This piece adds lift beside the gap between two pressure housings in a free-flooding underwater vehicle that works at 3,000 m. Measured from the vehicle's axis and its tail seam, it is bonded to a flat face 145 mm out, between a frame at y = 460 and a bracket at y = 635, and above a rail whose top is at z = −110. The face ends at y = 559, where a separate skin piece carries on. One housing, 100 mm in radius, reaches forward to y = 480; a 12 mm cable crosses above, falling from 128 mm out at z = 102 to 58 mm out at z = 48. A second lift piece, 114 mm long and 97 mm high, is bonded to the inner face from y = 490 and z = −82. One is needed on each side of the hull, six a year.

The piece must keep its lift under 30 MPa, so it is syntactic foam, routed from block and painted. A plain rectangular slab, 166 × 171 × 36 mm, fits both sides of the hull without a left and a right version.

Its inner face lies 109 mm from the axis, 9 mm clear of the housing. It runs from y = 461 to 627, which leaves 1 mm to the frame and 8 mm to the bracket. Its last 68 mm lie behind the next skin piece, which must therefore come off first. The top stops at z = 75: there the inner edge passes about 4 mm under the sloping cable, and a slab 5 mm taller would touch it. The bottom, at z = −96, stays 14 mm above the rail.

The flat inner face gives the second piece a full bonding area. The slab's volume is 1.02 litres. At 0.45 g/cm³ that lifts 1.02 × (1.025 − 0.45) = 0.59 kg in sea water.

CAD program (CadQuery, mm):

```python
"""Side slab. The origin is the middle of its inner face: 109 mm out, at y = 544 and z = -10.5 on the vehicle.
Here x runs along the hull, y upright and z outboard."""

import cadquery as cq

CORE_X = 145
LANE_Z = 75
FILLER_Z = (-96, 102)
SLAB_X = 109
SLAB_Y = (461, 627)

result = cq.Workplane("XY").box(
    SLAB_Y[1] - SLAB_Y[0],
    LANE_Z - FILLER_Z[0],
    CORE_X - SLAB_X,
    centered=(True, True, False),
)
```
